Each roller wheel of a tracked machine has a greased bearing behind an open hub, and this part closes it. The hub's end is 92 mm across and carries a paper gasket with a 63 mm bore; the gasket's outer face is the datum. Three M6 screws hold the part, evenly spaced on a 76 mm circle. The fixed shaft's end stands 6.5 mm out of the datum, and a nut 35 mm across stands 4.1 mm out; neither may touch, as the part turns round them at about 120 rpm. It meets mud, stones and pressure washers but carries no working load. Yearly need is 4,000.

It has to seal on a flat ring and clear a shaft end in the middle, so the shape is a flat flange with a low dome. The dome is 8 mm high inside, which leaves 1.5 mm over the shaft. Its flat crown is 42 mm across, wider than the nut. Its foot is 59 mm across and stays inside the gasket's 63 mm bore, so the flange lies flat on the whole gasket.

DC01 sheet, 1.21 mm thick, draws well. The wall follows two equal arcs with an inside radius of about three times the thickness, gentle enough not to tear. At 4,000 a year a press tool pays: it draws the dome and pierces the three 6.6 mm holes in a round blank. Zinc plating follows, so the cut edges are covered too.

The outside is 96 mm, which covers the gasket's edge by 2 mm all round and shields it from the washer's jet.

CAD program (build123d, mm):

```python
"""Hub cap."""

import math
from build123d import *

RIBS = 3
CAP_D, CAP_T, DOME_D, DOME_H, DOME_FOOT_D = 96, 1.21, 42, 8, 59
CAP_PCD = 76
CAP_HOLE = 6.6


def on_circle(r, angle, centre=(0, 0)):
    return centre[0] + r * math.cos(math.radians(angle)), centre[1] + r * math.sin(math.radians(angle))


CAP_HOLES = [on_circle(CAP_PCD / 2, 360 / RIBS * k) for k in range(RIBS)]


def cap_skin(lift, rim=CAP_D / 2, close=None):
    """The cap's section between its underside raised by lift and the height close: a flat flange, two equal arcs and a flat crown."""
    run = (DOME_FOOT_D - DOME_D) / 2
    r = (run ** 2 + DOME_H ** 2) / (4 * DOME_H)
    turn = math.degrees(math.asin(run / (2 * r)))
    crown, foot = (DOME_D / 2, DOME_H + CAP_T / 2 - r), (DOME_FOOT_D / 2, r + CAP_T / 2)
    a, b = r + lift - CAP_T / 2, r - lift + CAP_T / 2
    with BuildSketch() as face:
        with BuildLine():
            ThreePointArc(*[on_circle(a, 90 - turn * f, crown) for f in (0, 0.5, 1)])
            ThreePointArc(*[on_circle(b, 270 - turn * f, foot) for f in (1, 0.5, 0)])
            Polyline((DOME_FOOT_D / 2, lift), (rim, lift), (rim, close), (0, close), (0, DOME_H + lift), (DOME_D / 2, DOME_H + lift))
        make_face()
    return Plane.XZ * face.sketch


with BuildPart() as part:
    revolve(cap_skin(CAP_T, close=-1), Axis.Z)
    revolve(cap_skin(0, CAP_D, close=-2), Axis.Z, mode=Mode.SUBTRACT)
    with Locations(*CAP_HOLES):
        Hole(CAP_HOLE / 2)

result = part.part
```
